A drone's removable battery is a tray closed by a flat lid that hangs it under the body. Design the tray. Datum: the pack's middle plane (x), its front face (y 0, rearward positive), and the lid's joint (heights upward).

- Two pouch cells, each 37 x 65 x 7, lie one on the other on tape, from y 18.7 to 83.7.
- A charging board, 32.8 wide, lies from y 1.6 to 16.8 with its underside at -6.5 and screws at x ±14.2, y 14.2. An upright USB socket on it, at x -7, y 5.2, presses it down when a plug goes in. Its edge must never touch the cells. The lower cell's leads pass under it at x -10.5 and -3.5.
- A connector 11 wide at x 6.5, from height -5.7 to -0.7, meets a fixed plug at the front. Its front 4 mm rise on to 0.9, through the lid.
- The lid takes 1.4 screws at x ±18.3, y 2.5 and 85.7.
- Folded legs leave 75 of width; the ground is 25.9 below the joint.
- Hands slide the pack in and out. Landings load its 86 g fivefold.
- 100,000 a year.

Two cells need 14 mm of height. I make the tray 15.4 mm deep inside, which leaves 1.4 for tape and swelling, and 39.6 mm wide. With 1 mm walls it ends 16.4 mm below the joint, 9.5 mm clear of the ground. It is an ABS moulding that opens straight upward.

A landing puts 0.086 × 9.81 × 5 = 4.2 N on the lid's four screws, about 1 N each. Thread-forming screws in corner posts joined to the walls are ample.

Pouch cells must not slide onto a board's sharp edge. A cross wall at y 17.1 stands between them and rises above the board; two notches in it hold the lower cell's leads. The board rests on three ledges at the front and two screw posts at the rear.

The front wall has a notch for the connector, its sides leaning 3° so that the mould's halves shut cleanly. Outside, a raised grip 7 mm long on each flank helps fingers slide the pack, and the lower edges are rounded by 2.4.

The part in CadQuery (millimetres):

```python
"""Battery case, the tray. Its front face (the brief's y 0) lies at y = -27.2, and the lid's joint (height 0) at z = 25.9; the ground is z = 0."""

import math
import cadquery as cq

WALL = 1
DRAFT = 1
PIN_DRAFT = 0.6  # on bosses and cored holes
SHUT_OFF = 3  # on the edges of windows and notches, where the halves of the mould shut on each other
GAP = 0.1  # between pieces that are fixed to each other
SMALL_SCREW = 1.4
SMALL_BOSS = 3.2
PILOT = 0.8  # of the screw's diameter
UNDERSIDE = 27
PACK_X = 20.8
PACK_FRONT = -27.2
PACK_BACK = 61
PACK_Z = 9.5
PACK_TOP = UNDERSIDE - GAP
PACK_RIM = PACK_TOP - WALL
PACK_SCREWS = [(18.3, -24.7), (18.3, 58.5)]
GRIP_Y = 8.5
GRIP_L = 7
GRIP_H = 7
GRIP_T = 0.8
CELL_PITCH = 7
PLUG_X = 6.5
PLUG_W = 11
PLUG_Z = 20.2
USB_AT = (-7, -22)
CHARGER_FRONT = -25.6
CHARGER_BACK = -10.4
CHARGER_T = 0.8
CHARGER_SCREW = (14.2, -13)
tan = lambda degrees: math.tan(math.radians(degrees))
pairs = lambda spots: [(s * x, y) for x, y in spots for s in (1, -1)]


def rounded_rect(long, wide, r):
    sketch = cq.Sketch().rect(long, wide)
    return sketch.vertices().fillet(r).reset() if r else sketch


def prism(x, y, long, wide, z0, z1, r=0, draft=DRAFT):
    """The rectangle around (x, y) at z0, drawn to z1 with draft, with concentric corners."""
    by = abs(z1 - z0) * tan(draft)
    start = rounded_rect(long, wide, r).moved(cq.Location((x, y, z0)))
    end = rounded_rect(long - 2 * by, wide - 2 * by, r and r - by).moved(cq.Location((x, y, z1)))
    return cq.Workplane("XY").placeSketch(start, end).loft(ruled=True)


def pilot(at, screw, z0, deep):
    """The cored hole for a thread-forming screw, with its lead-in."""
    r = PILOT * screw / 2
    return (
        cq.Workplane("XZ")
        .polyline([
            (0, z0 + 0.1),
            (r + 0.25, z0 + 0.1),
            (r, z0 - 0.3),
            (r - deep * tan(PIN_DRAFT), z0 - deep),
            (0, z0 - deep),
        ])
        .close()
        .revolve(360, (0, 0, 0), (0, 1, 0))
        .translate((at[0], at[1], 0))
    )


def pack(wall, bottom, edge):
    """The pack's outline moved inward by wall, from the rim to the bottom, whose edges are rounded."""
    return (
        prism(0, (PACK_FRONT + PACK_BACK) / 2, 2 * (PACK_X - wall), PACK_BACK - PACK_FRONT - 2 * wall, PACK_RIM, bottom, r=3 - wall)
        .faces("<Z")
        .edges()
        .fillet(edge)
    )


CELL_LEADS = [(k - 1.5) * CELL_PITCH for k in range(4)]  # minus, twice the middle, plus

floor, seat, guard = PACK_Z + WALL, PLUG_Z - CHARGER_T, CHARGER_BACK + 0.3
within = pack(WALL / 2, floor - 0.2, 1.8)  # ribs end inside the walls

case = pack(0, PACK_Z, 2.4)
for x in (PACK_X, -PACK_X):
    case = case.union(prism(x, GRIP_Y, 2 * GRIP_T, GRIP_L, PACK_RIM, PACK_RIM - GRIP_H, r=0.5))

cavity = pack(WALL, floor, 1.4)
for x, y in pairs(PACK_SCREWS):
    cavity = cavity.cut(
        prism(x + math.copysign(2, x), y + math.copysign(2, y), SMALL_BOSS + 3.8, SMALL_BOSS + 3.8, PACK_RIM, PACK_Z, r=1.5, draft=-PIN_DRAFT)
    )
mouth = prism(PLUG_X, PACK_FRONT + 0.35, PLUG_W + 2 * GAP, 2.7, PLUG_Z, PACK_RIM, draft=-SHUT_OFF)
case = case.cut(cavity).cut(mouth)

# a wall keeps the cells off the board's edge; the lower cell's leads lie in its notches
wall = prism(0, guard + WALL / 2, 2 * PACK_X, WALL, PLUG_Z + 0.8, PACK_Z, draft=-0.5).intersect(within)
for x in CELL_LEADS[:2]:
    wall = wall.cut(prism(x, guard, 2.2, 4, PACK_Z + 3.3, PACK_RIM, draft=-DRAFT))
case = case.union(wall)

for x, y in pairs([CHARGER_SCREW]):
    front, back = y - SMALL_BOSS / 2, guard + 0.9
    case = case.union(prism(x, (front + back) / 2, SMALL_BOSS, back - front, seat, floor - 0.2, r=0.8, draft=-0.5))

# ledges under the board
for x in (-13.4, USB_AT[0], 13.4):
    case = case.union(prism(x, CHARGER_FRONT + 0.2, 1.2, 2.4, PACK_Z, seat, draft=0.5).intersect(within))

for at in pairs(PACK_SCREWS):
    case = case.cut(pilot(at, SMALL_SCREW, PACK_RIM, 4.5))
for at in pairs([CHARGER_SCREW]):
    case = case.cut(pilot(at, SMALL_SCREW, seat, 4.5))

result = case
```
